Body of a five-sided floating robot tile that docks by magnets. Datum: tile axis, floor outside at z = 0, angles from wall 0; wall positions run down the slope from the rim.

- Neighbours: five tiles meet 48 mm edges at z = 14; walls slope inward to the floor, 16.5° off the axis.
- Magnet units: two a wall, ±12 mm from its middle, 7.5 down. Coil 7.9 x 5.8 mm, front 1.2 behind the face; 5 mm pole ahead.
- Edge boards: 13.5 x 9 x 0.8, centred 7 down, front 2.6 behind each face; they look out.
- Main board: underside z = 9.8; M2 screws at radius 20.6, at 108, 180 and 324°; propped at radius 21.3, 252°, against the push of the USB plug.
- Cell: 35.5 mm, on the axis, pressed up to z = 7.8, changed through the floor.
- Floor panel: five-sided, 22.7 mm from the axis to each edge, 0.7 thick there, flush with the floor; two tongues hook over the floor at the wall at −144°, ±6 mm. Opposite them its own 6 mm post, at radius 20.6, 36°, is screwed to the main board, and needs that corner free. Its hoop round the cell is 39.6 mm across and reaches z = 4.
- Lid: hooks ±10 mm on the wall at −72°; M2 screw at radius 33, 108°.
- Charging contacts: wall 0, ±3.25, 12 down.
- Load: 50 N on the lid.
- Four a year.

Four a year rule out a mould, so I print the base in resin. It stands on its floor, and walls only 16.5° off upright need no support on their docking faces.

Walls are 2 mm thick. A panel sunk 0.6 mm leaves a flat frame to meet the neighbour. Each magnet hole is 7.5 mm with an 8.3 mm seat behind it, so the 7.9 mm coil goes in from inside, with 0.2 mm a side for glue, and stops on the shoulder. A saddle carries it further back.

The cell needs a large opening in the floor, which takes the ground from under the board's posts. Each 6 mm post therefore stands on a 2 mm rib from the nearest corner. A nose on each stops the cell at 7.8 mm.

Each edge board stands on two ledges, whose lips hold its foot. An upright ramp lets the parts on its front pass down to the slot they look through. Screws go into brass inserts, bonded into 3.3 mm holes.

The part in FreeCAD (millimetres):

```python
"""Pentagon base."""

import math
import FreeCAD as App
import Part
from FreeCAD import Vector

HEXAGON, PENTAGON = 6, 5
EDGE = 48
GOLDEN = (1 + math.sqrt(5)) / 2
RIM_HEIGHT = {HEXAGON: EDGE * GOLDEN**2 * math.sqrt(3) / 2, PENTAGON: EDGE * math.sqrt(12.5 + 4.1 * math.sqrt(5)) / 2}  # above the centre of the ball that such tiles would close to, a truncated icosahedron
APOTHEM = {n: EDGE / 2 / math.tan(math.pi / n) for n in RIM_HEIGHT}
LEAN = {n: math.degrees(math.atan(APOTHEM[n] / RIM_HEIGHT[n])) for n in RIM_HEIGHT}  # every wall points at the ball's centre
MAGNET_WALLS = {HEXAGON: (0, 2, 4), PENTAGON: (0, 1, 2, 3, 4)}  # walls between two hexagons keep their holes empty
DEPTH, EDGE_ROUND = 14, 0.3
WALL, FLOOR = 2, 1.5
PANEL_TOP, PANEL_BOTTOM, PANEL_WIDTHS, PANEL_DEPTH = -1.7, -13.5, (42, 37.5), 0.6  # the sunk panel of each wall
HOLE_X, HOLE_Y, HOLE_D = 12, -7.5, 7.5
SEAT_D, SEAT_AT = 8.3, 1.2  # the coil's seat behind the hole, with 0.2 a side for a fuller winding and glue, and its shoulder
SADDLE_W, SADDLE_TOP, SADDLE_FOOT, SADDLE_TO = 6, -10, -15.2, 4.7  # carries the seat on to behind the coil's middle
SLOT_Y, SLOT_L, SLOT_W = -6.5, 14, 3.2
BED_AT = 2.6  # an edge board lies on a raised bed, so far behind the wall's face
RAMP_W, RAMP_AT = 12.2, 1.2  # its sensor comes straight down a ramp, which meets the slot so far behind the face
LEDGE_X, LEDGE_L, LEDGE_W, LIP_T, LIP_H = 4.8, 2.4, 1.8, 1, 1  # it stands on two ledges, each with a lip behind its foot
GUIDE_W, GUIDE_L = 0.9, 8.3  # and between two ribs, which also tie the wall together between slot and holes
LEAD_IN = 0.3
PLAY = 0.15  # a side, on printed faces
LUG_X, LUG_W, LUG_T, LUG_H, LUG_ROUND, NOSE_H, CORBEL_H = {HEXAGON: 12, PENTAGON: 10}, 3.6, 1.5, 3.2, 0.8, 1.2, 2
LID_POST_R, POST_D = {HEXAGON: 41, PENTAGON: 33}, 6
BOARD_POST_R, BOARD_POST_ANGLES = 20.6, {HEXAGON: (84, 204, 324), PENTAGON: (108, 180, 324)}  # they also centre the cell
USB_POST_R, USB_POST_D = 21.3, 3  # takes the push of the USB plug
RIB_W, RIB_TOP = 2, {HEXAGON: 8, PENTAGON: 5.5}  # each post stands over the floor's opening, on a rib from the nearest corner
CELL_STOP_R, CELL_STOP_W = 16, 3  # a nose on each post keeps the cell off the parts under the board
INSERT_L = 4
INSERT_HOLE_D = 3.3
SCREW_HOLE_D = 2.2
LID_SCREW_ROOM, BOARD_SCREW_ROOM = 6, 4.5
HATCH_INSET = 6  # from the floor's edge to the seam
FLANGE_T = 0.7
FLANGE_LAP = 0.8
BOSS_R, BOSS_ANGLES, BOSS_TOP, EYE_T = 29, {HEXAGON: (150,), PENTAGON: ()}, 5, 2  # only a hexagon's floor panel has a boss, screwed up against an eye of its base
FOOT_BLEND = 1  # at the root of that boss
HOOP_R = 18.3
HOOP_W = 1.5
HOOP_TOP = 4
LID_INSET = 1.1
LID_WALL = 1.5
LID_HOLE_D = 2.4
HEAD_D = 4
TAPE_T = 0.1
CONTACT_X = 3.25
CONTACT_Y = -12
CONTACT_D = 4
CONTACT_T = 0.3
TAIL_W, TAIL_REACH, TAIL_BEND_R = 1.5, 4.25, 0.5
BOARD_Z = 9.8  # so that the tallest part under it (1.45) clears a stock cell by 0.5
EDGE_BOARD_L = 13.5
EDGE_BOARD_W = 9
EDGE_BOARD_T = 0.8
EDGE_BOARD_Y = -7
CELL_D = 35.5
CELL_H = 6.1
PAD_T = 1
PAD_Z = 0.9
PAD_SQUEEZE = 0.3
CELL_Z = PAD_Z + PAD_T - PAD_SQUEEZE


def polar(radius, angle):
    return radius * math.cos(math.radians(angle)), radius * math.sin(math.radians(angle))


def turn(angle):
    return App.Placement(Vector(0, 0, 0), App.Rotation(Vector(0, 0, 1), angle))


def placed(shape, frame):
    return shape.transformed(frame.toMatrix())


def polygon(points):
    corners = [Vector(*p) for p in points]
    return Part.makePolygon(corners + corners[:1])


def section(points, y=0):
    """An upright face, from pairs of x and z."""
    return Part.Face(polygon([(x, y, z) for x, z in points]))


def wall_angle(n, k):
    return 360 / n * k


def wall(n, k):
    """The frame of wall k in a tile of n sides."""
    return turn(wall_angle(n, k) + 90) * App.Placement(Vector(0, -APOTHEM[n], DEPTH), App.Rotation(Vector(1, 0, 0), 90 + LEAN[n]))


def apothem_at(n, z, inside=0):
    """From the tile's axis to the wall at height z, or to a face that lies so far inside the wall."""
    return APOTHEM[n] - (DEPTH - z) * math.tan(math.radians(LEAN[n])) - inside / math.cos(math.radians(LEAN[n]))


def in_wall(n, y, inside):
    """A point of wall 0's section, so far up its slope and so far inside its face: its distance from the tile's axis, and its height."""
    p = wall(n, 0).multVec(Vector(0, y, -inside))
    return p.x, p.z


def ramp_foot(n):
    """Ramp and rim have one upright inner face, which rises from here."""
    return in_wall(n, SLOT_Y + SLOT_W / 2, RAMP_AT)


def outline(n, apothem, z=0):
    return polygon([(*polar(apothem / math.cos(math.pi / n), wall_angle(n, k + 0.5)), z) for k in range(n)])


def outline_prism(n, apothem, height):
    return Part.Face(outline(n, apothem)).extrude(Vector(0, 0, height))


def countersunk(radius, depth):
    """A cutter for a hole down from the origin, with a lead-in and free room above."""
    wide = radius + LEAD_IN
    profile = section([(0, -depth), (radius, -depth), (radius, -LEAD_IN), (wide, 0), (wide, depth), (0, depth)])
    return profile.revolve(Vector(0, 0, 0), Vector(0, 0, 1), 360)


def lug_frame(n):
    """The lid hooks onto the last wall, and is screwed down in a far corner."""
    return turn(wall_angle(n, -1))


def lid_post_at(n):
    return polar(LID_POST_R[n], wall_angle(n, 1.5))


def seam_at(n):
    return apothem_at(n, 0) - HATCH_INSET


def board_posts(n):
    return [polar(BOARD_POST_R, angle) for angle in BOARD_POST_ANGLES[n]]


def hatch_bosses(n):
    return [polar(BOSS_R, angle) for angle in BOSS_ANGLES[n]]


def usb_post_at(n):
    return polar(USB_POST_R, wall_angle(n, -1.5))


n = PENTAGON

lid_inside = APOTHEM[n] - LID_INSET - LID_WALL
lug_front, lug_back = lid_inside - PLAY, lid_inside - PLAY - LUG_T
nose_tip, lug_top = APOTHEM[n] - LID_INSET, DEPTH + LUG_H
contacts = [(-CONTACT_X, CONTACT_Y), (CONTACT_X, CONTACT_Y)]
holes = [(-HOLE_X, HOLE_Y), (HOLE_X, HOLE_Y)]
rim_inside, ramp_z = ramp_foot(n)
board_foot, board_back = EDGE_BOARD_Y - EDGE_BOARD_W / 2, BED_AT + EDGE_BOARD_T

# the hollow, less the band along the rim, the corner post for the lid screw and the ribs
room = Part.makeLoft([outline(n, apothem_at(n, z, WALL), z) for z in (FLOOR, DEPTH)], True, True)
room = room.common(outline_prism(n, rim_inside, DEPTH))
lid_post = Part.makeCylinder(POST_D / 2, DEPTH, Vector(*lid_post_at(n), 0))
lid_post_back = Part.makeBox(2 * POST_D, POST_D, DEPTH, Vector(LID_POST_R[n], -POST_D / 2, 0))
room = room.cut([lid_post, placed(lid_post_back, turn(wall_angle(n, 1.5)))])
ribs = []
for post in [*board_posts(n), usb_post_at(n)]:
    x, y = min((polar(EDGE, wall_angle(n, k + 0.5)) for k in range(n)), key=lambda corner: math.dist(corner, post))
    rib = Part.makeBox(EDGE, RIB_W, RIB_TOP[n], Vector(0, -RIB_W / 2, 0))
    to_corner = math.degrees(math.atan2(y - post[1], x - post[0]))
    ribs.append(placed(rib, App.Placement(Vector(*post, 0), App.Rotation(Vector(0, 0, 1), to_corner))))
room = room.cut(ribs)
for angle in BOSS_ANGLES[n]:  # the eye over the floor panel's boss, on a rib from its corner
    eye, beside, top = BOSS_R + HEAD_D / 2 + LEAD_IN, BOSS_R + POST_D / 2 + FOOT_BLEND + LEAD_IN, RIB_TOP[n] + EYE_T / 2
    ring = Part.makeCylinder(POST_D / 2, EYE_T, Vector(BOSS_R, 0, BOSS_TOP))
    rib = section([(eye, BOSS_TOP), (beside - FOOT_BLEND, BOSS_TOP), (beside, FLOOR), (EDGE, FLOOR), (EDGE, top), (eye, top)], -RIB_W / 2)
    room = room.cut([placed(ring, turn(angle)), placed(rib.extrude(Vector(0, RIB_W, 0)), turn(angle))])

# a hook for the lid, on a corbel, with round shoulders
lug = section([
    (apothem_at(n, DEPTH - CORBEL_H, WALL - LEAD_IN), DEPTH - CORBEL_H), (apothem_at(n, DEPTH, WALL - LEAD_IN), DEPTH), (lug_front, DEPTH),
    (lug_front, lug_top - NOSE_H), (nose_tip - LEAD_IN, lug_top - NOSE_H), (nose_tip, lug_top - NOSE_H + LEAD_IN),
    (nose_tip, lug_top - LEAD_IN), (nose_tip - LEAD_IN, lug_top), (lug_back, lug_top), (lug_back, DEPTH - CORBEL_H / 2),
], -LUG_W / 2).extrude(Vector(0, LUG_W, 0))
shoulders = Part.makeBox(APOTHEM[n], LUG_W, lug_top, Vector(0, -LUG_W / 2, 0))
shoulders = shoulders.makeFillet(LUG_ROUND, [e for e in shoulders.Edges if e.BoundBox.XLength > LUG_W and e.CenterOfMass.z > DEPTH])
lug = lug.common(shoulders)

base = Part.makeLoft([outline(n, apothem_at(n, z), z) for z in (0, DEPTH)], True, True)
base = base.makeFillet(EDGE_ROUND, base.Edges)
base = base.cut(room)
for inset, depth in ((0, FLANGE_T), (FLANGE_LAP, FLOOR)):  # rebate and opening for the floor panel
    base = base.cut(outline_prism(n, seam_at(n) - inset, depth))

walls = [wall(n, k) for k in range(n)]

# the panel, with sloping sides
rims = []
for sunk in (0, PANEL_DEPTH):
    top, bottom = (width / 2 - sunk for width in PANEL_WIDTHS)
    rims.append(polygon([(-bottom, PANEL_BOTTOM + sunk, -sunk), (bottom, PANEL_BOTTOM + sunk, -sunk),
                         (top, PANEL_TOP - sunk, -sunk), (-top, PANEL_TOP - sunk, -sunk)]))
panel = Part.makeLoft(rims, True, True)
base = base.cut([placed(panel, frame) for frame in walls])

# beds of the edge boards
bed_l = EDGE_BOARD_L + 2 * PLAY
bed = Part.makeBox(bed_l, EDGE_BOARD_W, BED_AT - WALL, Vector(-bed_l / 2, board_foot, -BED_AT))
base = base.fuse([placed(bed, frame) for frame in walls])

# magnet holes and sensor slots
slot_r = SLOT_W / 2
slot_x = SLOT_L / 2 - slot_r
low_left, low_right = Vector(-slot_x, SLOT_Y - slot_r, -BED_AT), Vector(slot_x, SLOT_Y - slot_r, -BED_AT)
high_left, high_right = Vector(-slot_x, SLOT_Y + slot_r, -BED_AT), Vector(slot_x, SLOT_Y + slot_r, -BED_AT)
slot = Part.Face(Part.Wire([
    Part.LineSegment(low_left, low_right).toShape(),
    Part.Arc(low_right, Vector(SLOT_L / 2, SLOT_Y, -BED_AT), high_right).toShape(),
    Part.LineSegment(high_right, high_left).toShape(),
    Part.Arc(high_left, Vector(-SLOT_L / 2, SLOT_Y, -BED_AT), low_left).toShape(),
])).extrude(Vector(0, 0, BED_AT))
openings = [slot] + [Part.makeCylinder(HOLE_D / 2, BED_AT, Vector(x, y, -BED_AT)) for x, y in holes]
base = base.cut([placed(opening, frame) for frame in walls for opening in openings])

# upright ramps over the slots
ramp = Part.makeBox(BED_AT, RAMP_W, DEPTH, Vector(rim_inside - BED_AT, -RAMP_W / 2, ramp_z - SLOT_W / 2))
base = base.cut([placed(ramp, turn(wall_angle(n, k))) for k in range(n)])

# coil seats, from inside
seat = countersunk(SEAT_D / 2, WALL - SEAT_AT)
base = base.cut([placed(seat, walls[k] * App.Placement(Vector(x, y, -WALL), App.Rotation(Vector(1, 0, 0), 180)))
                 for k in MAGNET_WALLS[n] for x, y in holes])

# saddles under the coils
saddles = []
for x, y in holes:
    saddle = Part.makeBox(SADDLE_W, SADDLE_TOP - SADDLE_FOOT, SADDLE_TO - WALL, Vector(x - SADDLE_W / 2, SADDLE_FOOT, -SADDLE_TO))
    saddles.append(saddle.cut(Part.makeCylinder(SEAT_D / 2, SADDLE_TO - WALL, Vector(x, y, -SADDLE_TO))))
base = base.fuse([placed(saddle, walls[k]) for k in MAGNET_WALLS[n] for saddle in saddles])

# ledges under the edge boards, with their lips
lip, z = in_wall(n, board_foot, board_back + PLAY)
ledge_points = [in_wall(n, board_foot, WALL), (lip, z), (lip, z + LIP_H - LEAD_IN), (lip - LEAD_IN, z + LIP_H), (lip - LIP_T, z + LIP_H),
                (lip - LIP_T, z - LIP_H), in_wall(n, board_foot - LEDGE_W, WALL)]
ledges = [section(ledge_points, x - LEDGE_L / 2).extrude(Vector(0, LEDGE_L, 0)) for x in (-LEDGE_X, LEDGE_X)]
base = base.fuse([placed(ledge, turn(wall_angle(n, k))) for k in range(n) for ledge in ledges])

# guides beside them
guides = [Part.makeBox(GUIDE_W, GUIDE_L, board_back - WALL,
                       Vector(side * (EDGE_BOARD_L / 2 + PLAY + GUIDE_W / 2) - GUIDE_W / 2, EDGE_BOARD_Y + EDGE_BOARD_W / 2 - GUIDE_L, -board_back))
          for side in (-1, 1)]
base = base.fuse([placed(guide, frame) for frame in walls for guide in guides])

# seats of the charging contacts
base = base.cut([placed(Part.makeCylinder(CONTACT_D / 2 + PLAY, PANEL_DEPTH, Vector(x, y, -PANEL_DEPTH)), walls[0]) for x, y in contacts])

# slots for their legs
slot_w, slot_h = CONTACT_T + TAIL_BEND_R + PLAY, TAIL_W + 2 * PLAY
leg_x = CONTACT_X + TAIL_REACH + PLAY - slot_w / 2
base = base.cut([placed(Part.makeBox(slot_w, slot_h, WALL, Vector(side * leg_x - slot_w / 2, CONTACT_Y - slot_h / 2, -WALL)), walls[0])
                 for side in (-1, 1)])

base = base.fuse([placed(lug.translated(Vector(0, x, 0)), lug_frame(n)) for x in (-LUG_X[n], LUG_X[n])])

# posts of the main board, with the cell's stops
post_h = BOARD_Z - FLOOR
posts = [Part.makeCylinder(POST_D / 2, post_h, Vector(x, y, FLOOR)) for x, y in board_posts(n)]
stop = Part.makeBox(BOARD_POST_R - CELL_STOP_R, CELL_STOP_W, post_h, Vector(CELL_STOP_R, -CELL_STOP_W / 2, FLOOR))
posts += [placed(stop, turn(angle)) for angle in BOARD_POST_ANGLES[n]]
posts.append(Part.makeCylinder(USB_POST_D / 2, post_h, Vector(*usb_post_at(n), FLOOR)))
base = base.fuse(posts)

# the cell's bay, which widens below for the floor panel's hoop
bay, groove, groove_top, stops = CELL_D / 2 + PLAY, HOOP_R + HOOP_W + LEAD_IN, HOOP_TOP + LEAD_IN, CELL_Z + CELL_H + TAPE_T
bay_profile = section([(0, 0), (groove, 0), (groove, groove_top), (bay + LEAD_IN, groove_top), (bay, groove_top + LEAD_IN), (bay, stops), (0, stops)])
base = base.cut(bay_profile.revolve(Vector(0, 0, 0), Vector(0, 0, 1), 360))

# seats of the inserts
insert_seat = countersunk(INSERT_HOLE_D / 2, INSERT_L)
for seats, depth in (([(*lid_post_at(n), DEPTH)], LID_SCREW_ROOM), ([(x, y, BOARD_Z) for x, y in board_posts(n)], BOARD_SCREW_ROOM)):
    for x, y, z in seats:
        base = base.cut(insert_seat.translated(Vector(x, y, z)))
        base = base.cut(Part.makeCylinder(SCREW_HOLE_D / 2, depth, Vector(x, y, z - depth)))
for x, y in hatch_bosses(n):  # the eye's hole
    base = base.cut(Part.makeCylinder(LID_HOLE_D / 2, EYE_T, Vector(x, y, BOSS_TOP)))

result = base.removeSplitter()
Part.show(result)
```
